A drone's washing frame has two cross rails of aluminium angle, 40 × 40 mm and only 2 mm thick. The middle of each rail's level top flange needs thickening, and on the rear rail a brass water manifold with six hose fittings is to stand on the thickened part.

Datum: the rail's middle, on its upright outer face. The manifold is 144 mm long and is held by two M5 screws, 29 mm in from that face and 34 mm either side of the middle. Other bolt heads must stay clear of it. The rail's own bolts run in two rows, 11 and 29 mm in. Brackets start 198 mm to each side.

Tightening a hose fitting twists the manifold with about 20 N m. The place is always wet. Both rails take the same piece, 80 a year.

Four of the fittings point across the rail. For these, across screws 68 mm apart, 20 N m becomes a push and pull of about 290 N, which would dimple a lone 2 mm flange. A flat 3 mm plate on top brings it to 5 mm.

The other two sit in the manifold's ends and twist it about the rail's length. Both screws stand in one line, only 10 mm from the plate's edge, so 20 N m could pull on them with 2000 N together and twist the thin rail. The plate doesn't cure that, so these two fittings are tightened with the manifold in a vice, before it goes on the rail. One of them is a check valve, and the hose on it is tightened there too. To undo any of these later, the manifold comes off first, and it goes back with fresh sealant.

The plate is 200 mm long, so it reaches 28 mm past each end of the manifold. That leaves room for bolts at 86 mm from the middle, with their heads clear of the brass. At 38 mm wide it stops 1 mm short of each edge of the flange.

Eight 5.5 mm holes lie in the rail's two rows, at 34 and 86 mm either side. On the rear rail two of the inner ones take the manifold's screws. The pattern is symmetrical about the middle, so one plate serves both rails.

It is laser-cut from 5052-H32, which stands up well to constant wet, then tumbled. It is left bare, and in constant wet it would corrode under the brass. The manifold therefore stands on a 0.5 mm sheet of glass-fibre laminate, 156 × 41 mm, with two 5.5 mm holes for its screws. The sheet reaches 6 mm past each end of the brass, still clear of the bolt heads. It covers the plate's whole width and the 3 mm by which the brass overhangs the plate's far edge.

Sealant goes round the sheet's edges, on both screws, under their heads and nuts, and into the two empty holes beneath the sheet. The steel screws still join the two metals, so the plate lasts only while the sealant keeps water out: where it lifts, it must be renewed.

The manifold's 35 mm screws are still long enough. Brass, sheet, plate and flange take 22 + 0.5 + 3 + 2 = 27.5 mm, which leaves 7.5 mm for locknuts just under 7 mm high.

The model below is of the plate alone. Notes at its head call for the sheet, the sealant and the end fittings' tightening off the rail.

The part in build123d (millimetres):

```python
"""Rail doubler.

On the rear rail the brass manifold stands on it, over a 0.5 mm glass-fibre sheet, with sealant round the sheet and on the screws.
Tighten or undo the manifold's two end fittings, and the hose on the check valve, only with the manifold off the rail.
"""

from build123d import *

CLEAR = {3: 3.4, 4: 4.5, 5: 5.5, 6: 6.6}  # clearance holes
ANGLE = 40
RAIL_ROWS = (-11, -29)
DOUBLER, DOUBLER_BOLTS = (200, 38, 3), (-86, -34, 34, 86)
CUT = Mode.SUBTRACT


def rod(d, start, end, spots=((0, 0),), axis="z", mode=Mode.ADD):
    """Cylinders along an axis; spots give the other two coordinates."""
    k = "xyz".index(axis)
    with Locations(*[(*spot[:k], (start + end) / 2, *spot[k:]) for spot in spots]):
        Cylinder(d / 2, abs(end - start), rotation=[(0, 90, 0), (90, 0, 0), (0, 0, 0)][k], mode=mode)


def hole(d, start, end, spots=((0, 0),), axis="z"):
    rod(d, start, end, spots, axis, CUT)


def slab(length, width, radius, low, high, at=(0, 0), mode=Mode.ADD):
    with BuildSketch(Plane.XY.offset(low)) as sketch:
        with Locations(at):
            RectangleRounded(length, width, radius)
    extrude(sketch.sketch, high - low, mode=mode)


with BuildPart() as doubler:
    slab(DOUBLER[1], DOUBLER[0], 4, 0, DOUBLER[2], (-ANGLE / 2, 0))
    hole(CLEAR[5], 0, DOUBLER[2], [(x, y) for x in RAIL_ROWS for y in DOUBLER_BOLTS])

result = doubler.part
```
